- Closes the case of a hand-held water gun over its valve and trigger. Yearly need: 50,000.
- Datum: outlet axis at the case's front, in the seam plane; x up, y back, z out of the seam.
- Lower half: a lip 2 mm high, its outer face 1.3 mm inside the outline; seven 6.9 mm boss spigots, also 2 mm high, piloted for 3.5 x 16 screws (6.6 mm heads), at (-14, 10.5), (16, 10.5), (-19, 96.5), (32.5, 86), (26, 135.5), (-99.5, 192), (-130.5, 164).
- Its 21 mm wide finger guard ends near (-51, 36) and (-156, 135.5).
- Valve trunnion: 10 mm, at (-6.5, 79.4), z 9.5 to 14, 500 N.
- Valve body: its axis lies in the seam plane, through the trunnion's centre and (7.1, 100.4). It is 25 mm round for 10.5 mm to each side of that second point, and slimmer beyond.
- Pivot pin: 5 mm, at (-15.8, 45.0), reaching z 15, 450 N.
- A side panel with 2.5 mm pegs lies flush in the outside, 1.8 mm deep.
- Soft grip: TPE, 1.8 mm thick, moulded onto the outside at the handle's back; there the lip steps in by as much.
- Outlet fitting: on the datum axis, 16.5 mm round, with a hexagon 20.64 mm across flats at y 18 to 29.
- Inlet: a 12.7 mm tube in the seam plane, on the line from (7.1, 100.4) to (-130.5, 189.7). The line's last 34.5 mm is a fitting, 16.5 mm round, then for 17 mm a hexagon 22.23 mm across flats. The case keeps both hexagons from turning.
- Trigger: 20 mm wide, turns on the pivot pin and comes out through the case's underside.
- Height at most 21 mm; hot metal inside, rain outside.

Screws have to pull this half down without bending it, so the load should pass from boss to boss. Each boss has a recess that lands on the lower spigot at z 2, while the outer edge stays 0.5 mm clear of the seam plane. The screw head sits in a 7.6 mm well whose floor is at z 5, leaving 3 mm of plastic under it and sinking the head out of the hand's way.

PA6-GF30, injection moulded with 2.4 mm walls and 1.5° draft, gives the stiffness. Wells, bosses, ribs and sockets all run along the pull, so the mould needs no slide. A rebate takes the lip with 0.2 mm of side play.

A 15 mm collar and an 11 mm boss carry the trunnion and the pivot pin. Where the guard ends, the crown ramps down to a 10.8 mm high horn, so the two halves run on into each other.

The part in build123d (millimetres):

```python
"""Upper shell."""

from functools import cache
from math import cos, radians, sqrt, tan
from build123d import *

NPT_DEEP = 13.5
TUBE = 12.7
DRILLED = 21
HALF, WALL, DRAFT, SEAM_GAP = 18.5, 2.4, 1.5, 0.5
GUARD_HALF = 10.5
HORN = GUARD_HALF + 0.3
HEAD = [(-20.5, 0, 3.5, 3, 3, HALF), (7, -0.5, 8, 3.5, 4, HALF), (21.5, 0.5, 4.5, 7.5, 10, HALF), (27.5, 15, 6, 10, 12, HALF),
        (39, 48, 25, 11, 13, HALF), (45, 94, 22, 12, 15, HALF)]
BACK = [(40, 140, 22, 13, 15, HALF), (6, 152, 16, 11, 14, HALF), (-25, 138, 14, 11, 13, HALF), (-61, 172, 30, 12, 14, HALF),
        (-90, 187, 9, 9, 11, HALF), (-99, 207, 9, 6, 7, HALF)]
FOOT_HORN = [(-147, 157, 5, 3, 3, HALF), (-159.5, 137.5, 0, 1.5, 2, HORN), (-153, 133.5, 0, 1.5, 2, HORN), (-141, 148, 4, 3, 3, HALF)]
WINDOW = [(-124, 163.5, 12, 5, 7, HALF), (-27, 106, 22, 7, 9, HALF), (-27.5, 59, 14, 2.5, 3, HALF)]
CHIN_HORN = [(-35, 38, 4, 1.5, 2, HALF), (-49.5, 39.5, 0, 1.5, 2, HORN), (-52.5, 32.5, 0, 1.5, 2, HORN), (-39, 26.5, 4, 2, 2.5, HALF),
             (-24.5, 18, 12, 3, 3, HALF)]
SHELL, HANDLE = HEAD + BACK + FOOT_HORN + WINDOW + CHIN_HORN, BACK + WINDOW[:2]
LIP, LIP_HIGH, LIP_PLAY = 1.3, 2, 0.2  # locating lip
RIB, RIB_DRAFT = 1.7, 0.6
SCREWS = [(-14, 10.5, 185), (16, 10.5, -20), (-19, 96.5, 165), (32.5, 86, -5), (26, 135.5, 45),  # x, y, direction of the boss's tie rib
          (-99.5, 192, 135), (-130.5, 164, 135)]  # these two lie on the far slopes
WELL = 7.6
WELL_FLOOR = 5
BOSS = 7.5
SCREW_HOLE = 3.9
GROOVE_START, GROOVE_STEP, GROOVE_LENGTHS, GROOVE_WIDE, GROOVE_DEEP = (3.5, 111.5), (5, -5.5), (27, 25, 22, 18, 13), 3.5, 1.5
LINING = [(-13, 84, 3), (17, 12, 2), (31, 50, 30), (35, 104, 20), (25, 134, 4), (-2, 116, 6)]  # under dish and grooves
TRIGGER_SLOT = [(-45, 39.5, 0), (-22, 39.5, 0), (-22, 82, 0), (-45, 82, 0)]
PANEL = [(-7.5, 83.5, 2), (17, 19.5, 1.5), (24.5, 48, 80), (27.5, 76, 4), (-0.5, 107, 2)]
PANEL_THICK, PANEL_RIB, DISH_SLOPE = 1.5, 0.3, 67
DISH_FLOOR = HALF - PANEL_THICK - PANEL_RIB
PEGS = [(16, 38), (21, 72), (1, 100)]
PEG = 2.5
CEILING = HALF - WALL - GROOVE_DEEP
GRIP_ZONE, GRIP_THICK = [(-21, 158, 0), (-80, 204, 0), (-99, 174, 6), (-53, 135, 80), (-34, 125, 8), (-20, 134, 6)], 1.8
RAKE, CROSS_Y, CROSS = 33, 89.5, -13  # valve axis against the outlet axis, and where the two cross
BARREL = 21
NECK = 15.5
BELLY, BELLY_PLAY = 25, 2  # the barrel swells round the chamber, where the inlet crosses it
BELLY_SHAPE = [(NECK, -17), (18.5, -13.5), (BELLY, -10.5), (BELLY, 10.5), (BARREL, 14)]  # diameter, place along the valve
INLET_FACE = 34
TRUNNION = 10
TRUNNION_AT = -25
TRUNNION_FROM = 9.5
SEAT_BORE = 6
SEAT_FACE = -5
BALL = 7.94
FREE_PLAY = 0.35
PIN_LONG = 50
CUP = 3.2
CUP_SLOPE = 15
CUP_DEEP = CUP / 2 * tan(radians(CUP_SLOPE))
BALL_AT = SEAT_FACE + sqrt(BALL**2 - SEAT_BORE**2) / 2
PIN_END = BALL_AT - BALL / 2 / cos(radians(CUP_SLOPE)) + CUP_DEEP - PIN_LONG
OUTLET_HEX = 20.637
TAIL = 16.5
KEY_FROM = 19
KEY_TO = 28
INLET_HEX, INLET_HEX_LONG, INLET_LONG, INLET_AT = 22.225, 17, NPT_DEEP + DRILLED, 164  # its flats stand out for a spanner
GRIP_RIBS, KEY_RIBS = (36, 60, 88, 112, 134), (KEY_FROM + 1.5, KEY_TO - 1.5)
SEAT_PLAY, CRADLE_PLAY = 0.2, 0.6  # trunnions and outlet locate the valve; the inlet lies loose in its cradles
COLLAR, COLLAR_FOOT, TIE_FOOT = TRUNNION + 5, TRUNNION_FROM + SEAT_PLAY / 2, 11.3  # round each trunnion
VALVE = Pos(0, CROSS_Y) * Rot(0, 0, -RAKE) * Pos(0, -CROSS)  # the body's frame: y along the valve, -x down the grip
ON_VALVE, ON_INLET = Rot(-90, 0, 0), Rot(0, -90, 0)  # z along each bore of the body
TRIGGER_HALF = 10
DOWEL = 5
PIVOT_LONG = 30
PIVOT_PLAY = 0.2
ARM = 11
STRIKER, PIVOT = ((VALVE * Pos(x, PIN_END - FREE_PLAY - DOWEL / 2)).position for x in (0, ARM))
HUB_Y = 38.5
STOP_X = -26.5
SLOT_HALF = TRIGGER_HALF + 0.6


def section(*points):
    """Half a round piece, from (diameter, z) points."""
    return Face(Wire.make_polygon([(d / 2, 0, z) for d, z in points]))


def turned(*points):
    return Solid.revolve(section(*points), 360, Axis.Z)


def rounded(shape, corners):
    for x, y, radius in corners:
        if radius:
            shape = shape.fillet_2d(radius, [shape.vertices().sort_by_distance((x, y, 0))[0]])
    return shape


def plan(corners, grow=0.0):
    """A flat outline from (x, y, radius) corners."""
    face = rounded(Face(Wire.make_polygon([c[:2] for c in corners])), corners)
    return Face(face.outer_wire().offset_2d(grow)) if grow else face


def disc(x, y, d):
    return Pos(x, y) * Face(Wire.make_circle(d / 2))


def drafted(face, z0, z1, draft=RIB_DRAFT):
    """An outline drawn from z0 to z1, narrowing as it goes."""
    face = face if face.normal_at().Z * (z1 - z0) > 0 else -face
    return Solid.extrude_taper(Pos(0, 0, z0) * face, (0, 0, z1 - z0), draft)


def contour(rows, insets, heights):
    """Control points of each corner and side of a plan, with every corner moved in and lifted by its own amounts."""
    corners, moved, spans = [Vector(r[:2]) for r in rows], [], []
    for i, p in enumerate(corners):
        a, b = (Vector(0, 0, 1).cross(v.normalized()) for v in (p - corners[i - 1], corners[(i + 1) % len(rows)] - p))
        moved.append(p + (a + b) * (insets[i] / (1 + a.dot(b))) + Vector(0, 0, heights[i]))
    for i, (p, q) in enumerate(zip(moved[-1:] + moved, moved)):
        length = max((corners[i] - corners[i - 1]).length, rows[i - 1][2] + rows[i][2])
        spans.append([p + (q - p) * (rows[i - 1][2] / length), q - (q - p) * (rows[i][2] / length)])
    runs = [run for i, span in enumerate(spans) for run in ([spans[i - 1][1], moved[i - 1], span[0]], span)]
    return [run for run in runs if (run[0] - run[-1]).length > 1e-6]


def rim(inset, rows=SHELL):
    """The shells' outline at the seam."""
    return Wire([Edge.make_bezier(*run) for run in contour(rows, [inset] * len(rows), [0] * len(rows))])


def skin(rows, inset=0.0, base=0.0):
    """Half a moulded body: drafted flanks, rounded edges and a flat crown that ramps down at each horn."""
    slope, tops = tan(radians(DRAFT)), [r[5] - inset for r in rows]
    shoulders = [r[5] - max(r[4], inset + 0.5) for r in rows]
    foot, shoulder, knee = (contour(rows, [inset + z * slope for z in zs], zs) for zs in ([base] * len(rows), shoulders, tops))
    crown = contour(rows, [max(r[3], inset + 0.5) + z * slope for r, z in zip(rows, tops)], tops)
    patches = [*zip(foot, shoulder), *zip(shoulder, knee, crown)]
    ramps = [run for run in crown if min(p.Z for p in run) < max(tops) - 1e-6]
    flat = [run for run in crown if run not in ramps]
    for i in range(0, len(ramps), 5):
        patches += [(ramps[i], ramps[i + 4][::-1]), (ramps[i + 1], ramps[i + 3][::-1])]
        flat.append([ramps[i][0], ramps[i + 4][-1]])
    caps = [Face(Wire([Edge.make_bezier(*run) for run in runs])) for runs in (foot, flat)]
    return Solid(Shell(caps + [Face.make_bezier_surface(patch) for patch in patches]))


def grip_zone(grow=0.0):
    return drafted(plan(GRIP_ZONE, grow), HALF + 1, -4, DRAFT)


def grip_layer(depth, grow=0.0):
    """The back of the grip, down to a depth under its surface."""
    return grip_zone(grow) - skin(HANDLE, depth, -5)


def lip(outer, inner, high, overrun):
    """A band along the seam, between two depths under the wall's face; under the soft grip it steps in with the wall."""
    def band(rows, step):
        return Solid.extrude(Face(rim(outer + step, rows), [rim(inner + step, rows)]), (0, 0, high))

    return band(SHELL, 0) - grip_zone(4 - overrun), band(HANDLE, GRIP_THICK) & grip_zone(1 + overrun)


def hexagon(across_flats, z0, z1):
    """A bed for a hexagon, with upright flats; z is its axis."""
    return Solid.extrude(Face(Wire.make_polygon([Vector(0, across_flats / sqrt(3), z0).rotate(Axis.Z, 60 * i) for i in range(6)])), (0, 0, z1 - z0))


def notches():
    """Openings in the seam: the trigger's slot, and the beds of tube and fittings, which stop both hexagons turning."""
    foot, shoulder = INLET_AT - INLET_LONG - 1, INLET_AT - INLET_HEX_LONG - 1
    outlet = turned((0, -3), (TAIL + SEAT_PLAY, -2), (TAIL + SEAT_PLAY, KEY_FROM + 1), (0, KEY_FROM + 1))
    inlet = turned((0, INLET_FACE), (TUBE + CRADLE_PLAY, INLET_FACE), (TUBE + CRADLE_PLAY, foot), (TAIL + CRADLE_PLAY, foot),
                   (TAIL + CRADLE_PLAY, shoulder + 1), (0, shoulder + 1))
    return [drafted(plan(TRIGGER_SLOT), 0, SLOT_HALF, 3),
            ON_VALVE * outlet, ON_VALVE * hexagon(OUTLET_HEX + SEAT_PLAY, KEY_FROM, KEY_TO),
            VALVE * ON_INLET * inlet, VALVE * ON_INLET * Rot(0, 0, 90) * hexagon(INLET_HEX + CRADLE_PLAY, shoulder, INLET_AT + 5)]


def rib(place, length, down_to=0.0, thick=RIB):
    return place * drafted(Face.make_rect(length, thick), HALF, down_to)


def half_shell(boss):
    """What both shells share, with its crown toward +z."""
    inside = [drafted(disc(x, y, boss), HALF, 0) for x, y, _ in SCREWS]
    inside += [rib(Pos(x, y) * Rot(0, 0, way) * Pos(8, 0), 14) for x, y, way in SCREWS]
    inside += [rib(VALVE * Pos(-at, 0) * Rot(0, 0, 90), 70) for at in GRIP_RIBS]
    inside += [rib(Pos(0, y), 80) for y in KEY_RIBS]
    inside += [rib(Pos(side * (OUTLET_HEX + RIB) / 2, sum(KEY_RIBS) / 2) * Rot(0, 0, 90), KEY_RIBS[1] - KEY_RIBS[0]) for side in (1, -1)]
    inside += [rib(VALVE * Pos(0, TRUNNION_AT) * Rot(0, 0, way), length, TIE_FOOT) for way, length in ((0, 34), (90, 56))]
    inside += [VALVE * drafted(disc(0, TRUNNION_AT, COLLAR), HALF, COLLAR_FOOT),
               rib(Pos(STOP_X, (HUB_Y + KEY_RIBS[1]) / 2 + 0.1) * Rot(0, 0, 90), HUB_Y - KEY_RIBS[1], thick=2.1),  # the trigger rests on it
               rib(Pos(STOP_X, PIVOT.Y - 5) * Rot(0, 0, 90), 10, SLOT_HALF), rib(Pos(PIVOT.X - 12, PIVOT.Y), 20, SLOT_HALF),  # ties of stop and pivot
               drafted(disc(PIVOT.X, PIVOT.Y, 2 * DOWEL + 1), HALF, TRIGGER_HALF + 0.3),
               drafted(plan(LINING), HALF, CEILING, DRAFT), grip_layer(GRIP_THICK + WALL, WALL)]
    belly = turned((0, BELLY_SHAPE[0][1]), *[(d + BELLY_PLAY, at) for d, at in BELLY_SHAPE], (0, BELLY_SHAPE[-1][1]))
    with BuildPart() as shell:
        add(skin(SHELL))
        add(skin(SHELL, WALL, -1).cut(*inside), mode=Mode.SUBTRACT)
        add([*notches(), VALVE * drafted(disc(0, TRUNNION_AT, TRUNNION + SEAT_PLAY + 0.1), TRUNNION_FROM, CEILING), grip_layer(GRIP_THICK)], mode=Mode.SUBTRACT)
        add(VALVE * ON_VALVE * belly, mode=Mode.SUBTRACT)  # the collar's tie steps back over the valve body
        add(drafted(plan(PANEL, 0.2), DISH_FLOOR, HALF + 0.2, -DISH_SLOPE), mode=Mode.SUBTRACT)
        with BuildSketch(Plane.XY.offset(HALF + 0.2)):
            for i, length in enumerate(GROOVE_LENGTHS):
                with Locations(Pos(Vector(GROOVE_START) + Vector(GROOVE_STEP) * i) * Rot(0, 0, 45) * Pos(length / 2, 0)):
                    SlotOverall(length, GROOVE_WIDE)
        extrude(amount=-GROOVE_DEEP - 0.2, taper=10, mode=Mode.SUBTRACT)
        with Locations(*[(x, y, DISH_FLOOR) for x, y in PEGS]):
            Cylinder(PEG / 2 + 0.1, 6, mode=Mode.SUBTRACT)
        with Locations(PIVOT):
            Cylinder((DOWEL + PIVOT_PLAY / 2) / 2, PIVOT_LONG + 0.6, mode=Mode.SUBTRACT)
    return shell.part


@cache
def make_upper_shell():
    with BuildPart() as shell:
        add(half_shell(WELL + 4))
        split(bisect_by=Plane.XY.offset(SEAM_GAP))
        add(lip(LIP - LIP_PLAY, WALL + 0.2, LIP_HIGH + 0.2, 0.5), mode=Mode.SUBTRACT)
        add([drafted(disc(x, y, WELL), HALF + 1, WELL_FLOOR) for x, y, _ in SCREWS], mode=Mode.SUBTRACT)
        with Locations(*[s[:2] for s in SCREWS]):
            Cylinder(SCREW_HOLE / 2, 2 * HALF, mode=Mode.SUBTRACT)
            Cylinder(BOSS / 2 - 0.3 + LIP_PLAY, 2 * LIP_HIGH, mode=Mode.SUBTRACT)  # takes the lower boss's spigot
    return shell.part


result = make_upper_shell()
```
